The handlebar mast of a small carrier is two upright steel plates, 393 mm apart inside. Between them, on the hull's top, sit a brake release lever and a cable gland. Posts and branches could hit both from behind, so close that gap.

Datum is the rear edge of the hull's flat top:
- behind it the hull's skin falls away, 68 back over 145 down
- the lever's base ends 6 ahead; the lever stands 22 high when flat, and must be grasped from above and swung upright
- the cable rises 20 ahead of the edge
- the plates' rear edges lie 69 back at 30 up, and 29 back at 20 down

Requirements: take a 500 N knock at mid-span, add stiffness between the plates, trap no water or mud. The mast is a welded, painted steel assembly. 150 a year.

I close the gap with one folded sheet, welded to both plates so that it also ties them together. It is 3 mm S235, laser cut, with a single bend, and 393 mm wide to fit between them.

The sloping leg, 68 mm long, roughly follows the plates' rear edges. It runs from 64 back and 32 up to 22 back and 22 down. There it stops about 9 mm from the hull's skin, so water and dirt drop out.

At the top the sheet turns forward in a 32 mm ledge. It works as a beam: a 500 N knock over 393 mm with welded ends makes 25 N m, and the ledge alone, with 3 × 32² / 6 = 512 mm³, sees 48 MPa. The ledge ends 32 behind the datum, which leaves 38 mm to the lever's base for fingers.

The model, in CadQuery:

```python
"""Apron. x runs across from the middle between the plates, y forward, z up; the datum, the rear edge of the hull's flat top, lies at y = -128, z = 360."""

import math
import cadquery as cq

HULL_X = 195
SKIN_T = 3
SHIM_T = 1.5
MAST_X = HULL_X + SHIM_T


def make_apron():
    lip, bend, foot = (-160, 392), (-192, 392), (-150, 338)
    slope = math.atan2(bend[1] - foot[1], foot[0] - bend[0])
    inner_bend = (bend[0] + SKIN_T / math.tan(slope / 2), bend[1] - SKIN_T)
    inner_foot = (foot[0] + SKIN_T * math.sin(slope), foot[1] + SKIN_T * math.cos(slope))
    inner_lip = (lip[0], lip[1] - SKIN_T)

    # a folded sheet, bent to an inside radius of its thickness
    return (
        cq.Workplane("YZ")
        .workplane(offset=-MAST_X)
        .polyline([lip, bend, foot, inner_foot, inner_bend, inner_lip])
        .close()
        .extrude(2 * MAST_X)
        .edges(cq.selectors.NearestToPointSelector((0, *bend)))
        .fillet(2 * SKIN_T)
        .edges(cq.selectors.NearestToPointSelector((0, *inner_bend)))
        .fillet(SKIN_T)
    )


result = make_apron()
```
